- Lower half of a small hand control in a lamp's USB lead, lying on a desk.
- Datum: the middle of its underside. It meets the lid at 5.8 mm height, on an outline of 86 × 23 mm with 5 mm corners.
- The lid has a rebate all round inside its rim, 0.95 mm wide in the wall and 1.1 mm deep.
- It carries a circuit board, 62 × 18.6 × 1 mm, underside at 3.5 mm; finger presses of a few newtons come down on it.
- Four 2.2 mm screws with 4.2 mm heads enter from below at x = ±35, y = ±6 mm. The lid's posts end at 4.3 mm.
- A lead leaves each end at 5.8 mm height. Its sleeve has a 5.2 mm neck and, inside, a flange 9 mm wide and 7 mm high that must take a pull.
- Dry rooms; 200,000 a year; no drilling.

This is a shallow ABS tray with 1.8 mm walls, moulded in a plain two-part tool, since everything opens up or down.

Two ledges, 58 mm long, hold the board at 3.5 mm, so that a key press doesn't bend it. The four screw bosses are placed to stop the board's ends as well, with 0.27 mm to spare. Each boss is sunk from below to 2.9 mm, which hides the screw's head and leaves 1.4 mm of plastic under it.

A lip 0.85 mm thick and 0.9 mm high stands inside the rim and enters the lid's rebate, so the halves can't shift or show a gap. At each end wall a round-bottomed notch, 5.2 mm wide, takes the sleeve's neck. The flange behind it can't pass, so a tug on the lead stops at the wall and not at the solder.

The part in FreeCAD (millimetres):

```python
"""Controller base."""

import math

import FreeCAD as App
import Part
from FreeCAD import Vector

DRAFT = 1
SCREW_HOLE = 2.5
PLAY = 0.1
CASE_L = 86
CASE_W = 23
CASE_R = 5
CASE_WALL = 1.8
CASE_SPLIT = 5.8
CASE_LAP = 1
SLEEVE_NECK_D = 5.2
CASE_POSTS = [(x, y) for x in (35, -35) for y in (6, -6)]
HEAD_SEAT_Z, POST_Z = 2.9, 4.3
CONTROL_L = 62
CONTROL_Z = 3.5
RAIL_Y = 7.2

# centres of the case's corners
CORNER_X = CASE_L / 2 - CASE_R
CORNER_Y = CASE_W / 2 - CASE_R


def case_outline(inset):
    core = Part.makePlane(
        2 * CORNER_X, 2 * CORNER_Y, Vector(-CORNER_X, -CORNER_Y, CASE_SPLIT)
    )
    return core.makeOffset2D(CASE_R - inset)


def case_box(inset):
    height = CASE_SPLIT - inset
    top_r = CASE_R - inset
    bottom_r = top_r - height * math.tan(math.radians(DRAFT))

    # drafted ends and sides
    x, y = CORNER_X, CORNER_Y
    ends = Part.Face(Part.makePolygon([
        Vector(-x - bottom_r, -y, inset),
        Vector(x + bottom_r, -y, inset),
        Vector(x + top_r, -y, CASE_SPLIT),
        Vector(-x - top_r, -y, CASE_SPLIT),
        Vector(-x - bottom_r, -y, inset),
    ])).extrude(Vector(0, 2 * y, 0))
    sides = Part.Face(Part.makePolygon([
        Vector(-x, -y - bottom_r, inset),
        Vector(-x, y + bottom_r, inset),
        Vector(-x, y + top_r, CASE_SPLIT),
        Vector(-x, -y - top_r, CASE_SPLIT),
        Vector(-x, -y - bottom_r, inset),
    ])).extrude(Vector(2 * x, 0, 0))

    # drafted corners, a quarter of a cone each
    corners = []
    for cx, cy, turn in ((x, y, 0), (-x, y, 90), (-x, -y, 180), (x, -y, 270)):
        centre = Vector(cx, cy, inset)
        corner = Part.makeCone(bottom_r, top_r, height, centre, Vector(0, 0, 1), 90)
        corner.rotate(centre, Vector(0, 0, 1), turn)
        corners.append(corner)

    box = ends.multiFuse([sides] + corners).removeSplitter().Solids[0]
    bottom_edges = [
        e for e in box.Edges if all(abs(v.Z - inset) < 1e-4 for v in e.Vertexes)
    ]
    return box.makeFillet(2.2 - inset, bottom_edges)


def case_half():
    """A tray that reaches down from the split; the base's lip enters a rebate in the lid all round."""
    half = case_box(0).cut(case_box(CASE_WALL))
    inset = (CASE_WALL + PLAY) / 2
    lip_h = Vector(0, 0, CASE_LAP - PLAY)
    lip = case_outline(inset).extrude(lip_h).cut(case_outline(CASE_WALL).extrude(lip_h))
    # seats of the leads' sleeves
    r = SLEEVE_NECK_D / 2
    left = Vector(-CASE_L, -r, CASE_SPLIT)
    right = Vector(-CASE_L, r, CASE_SPLIT)
    arc = Part.Arc(left, Vector(-CASE_L, 0, CASE_SPLIT - r), right).toShape()
    sides = Part.makePolygon([
        right,
        Vector(-CASE_L, r, 2 * CASE_SPLIT),
        Vector(-CASE_L, -r, 2 * CASE_SPLIT),
        left,
    ])
    seats = Part.Face(Part.Wire([arc] + sides.Edges)).extrude(Vector(2 * CASE_L, 0, 0))
    return half.fuse(lip).cut(seats)


# ledges under the board
ledges = [
    Part.makeBox(
        CONTROL_L - 4, 1.1, CONTROL_Z - 1, Vector(-(CONTROL_L - 4) / 2, y - 1.1 / 2, 1)
    )
    for y in (-RAIL_Y, RAIL_Y)
]

# screw bosses, which also stop the board's ends
bosses = [
    Part.makeCone(3.8, 3.7, POST_Z - 1.2, Vector(x, y, 1.2)) for x, y in CASE_POSTS
]
head_seats = [Part.makeCone(2.45, 2.4, HEAD_SEAT_Z, Vector(x, y, 0)) for x, y in CASE_POSTS]
screw_holes = [
    Part.makeCylinder(SCREW_HOLE / 2, POST_Z, Vector(x, y, 0)) for x, y in CASE_POSTS
]

base = case_half().multiFuse(ledges + bosses)
for tool in head_seats + screw_holes:
    base = base.cut(tool)

result = base.removeSplitter()
Part.show(result)
```
